Lid for the electronics bay of a flying wing. It comes off by hand, without tools, and must let the speed controller below it cool. Datum: middle of its underside, y aft, in mm.

- It rests on a rim 96 × 92.8 outside and 94 × 90.8 inside. The rim's inner edge has a chamfer 0.5 wide and 1 deep.
- The rim has four magnets, 5 × 2, at (±42.2, ±40.4), their faces 2 below the lid's underside. The lid carries their partners.
- Three motor leads, each ending in a 4.6 mm connector, come up near y 26.
- Two battery leads, 3.4 thick, come up near y −23; their plug is 15.8 × 8.2.
- Suction at 30 m/s: 540 Pa, about 5 N in all.
- Full sun, dust and grass; no rain.
- 150 a year.

Since it is handled without tools, the lid should find its place by itself. Four bosses hold the magnets and taper from 9 to 6.4 mm over their 2 mm height, so with the rim's chamfer a lid laid about 2 mm aside still slides home. The magnets share the suction at 1.3 N each; their grip is to be tested.

The plate is 100 × 96 × 1.6 mm and overlaps the rim on every side. It is ABS for the heat of full sun, printed on its top face with the bosses upward, so it needs no support.

Twelve slanted vents, 21.5 × 2.5 mm, and two straight slots let warm air out. The motor leads pass through a 19 mm round hole. The battery leads use a 32 × 13 mm oval, which lets the finished plug through. Both holes are chamfered 0.5 mm so that they do not cut the insulation.

The part in CadQuery (millimetres):

```python
"""Hatch. Origin in the middle of its underside."""

import cadquery as cq

GLUE_GAP, LEAD_IN = 0.2, 0.3
HATCH_W = 100
HATCH_L = 96
HATCH_T = 1.6
VENTS, VENT_X, VENT_Y, VENT_PITCH, VENT_L, VENT_W, VENT_ANGLE = 6, 32, -30.5, 12, 21.5, 2.5, 31
SLOT_X, SLOT_Y, SLOT_L = 16, -1.5, 20
PHASE_HOLE_D, PHASE_HOLE_Y = 19, 26.5
SUPPLY_HOLE_W, SUPPLY_HOLE_L, SUPPLY_HOLE_Y = 32, 13, -23
MAGNET_D, MAGNET_T, MAGNET_X, MAGNET_Y = 5, 2, 42.2, 40.4  # one pair in each corner, so that the hatch holds either way round
BOSS_ROOT_D = 9
BOSS_TIP_D = 6.4
SIDES = (1, -1)  # left, right

MAGNET_SPOTS = [(side * MAGNET_X, end * MAGNET_Y) for end in SIDES for side in SIDES]

# The leads' two holes have no sharp edge
hatch = (
    cq.Workplane("XY")
    .box(HATCH_W, HATCH_L, HATCH_T, centered=(True, True, False))
    .edges("|Z")
    .fillet(1.5)
    .cut(cq.Workplane("XY").center(0, PHASE_HOLE_Y).circle(PHASE_HOLE_D / 2).extrude(HATCH_T))
    .cut(cq.Workplane("XY").center(0, SUPPLY_HOLE_Y).slot2D(SUPPLY_HOLE_W, SUPPLY_HOLE_L).extrude(HATCH_T))
    .faces("|Z")
    .edges(
        cq.selectors.BoxSelector(
            (-HATCH_W / 4, -HATCH_L / 2, -1), (HATCH_W / 4, HATCH_L / 2, HATCH_T + 1), boundingbox=True
        )
    )
    .chamfer(0.5)
)

for side in SIDES:
    vents = (
        cq.Workplane("XY")
        .pushPoints([(side * VENT_X, VENT_Y + k * VENT_PITCH) for k in range(VENTS)])
        .slot2D(VENT_L, VENT_W, side * VENT_ANGLE)
        .extrude(HATCH_T)
    )
    slot = cq.Workplane("XY").center(side * SLOT_X, SLOT_Y).rect(VENT_W, SLOT_L).extrude(HATCH_T)
    hatch = hatch.cut(vents).cut(slot)

# Cones that hold the magnets and lead the hatch into its frame
bore_r = (MAGNET_D + GLUE_GAP) / 2
boss = (
    cq.Workplane("XZ")
    .polyline([
        (bore_r, 0),
        (BOSS_ROOT_D / 2, 0),
        (BOSS_TIP_D / 2, -MAGNET_T),
        (bore_r + LEAD_IN, -MAGNET_T),
        (bore_r, -MAGNET_T + LEAD_IN),
    ])
    .close()
    .revolve(360, (0, 0), (0, 1))
)
for x, y in MAGNET_SPOTS:
    hatch = hatch.union(boss.translate((x, y, 0)))

result = hatch
```
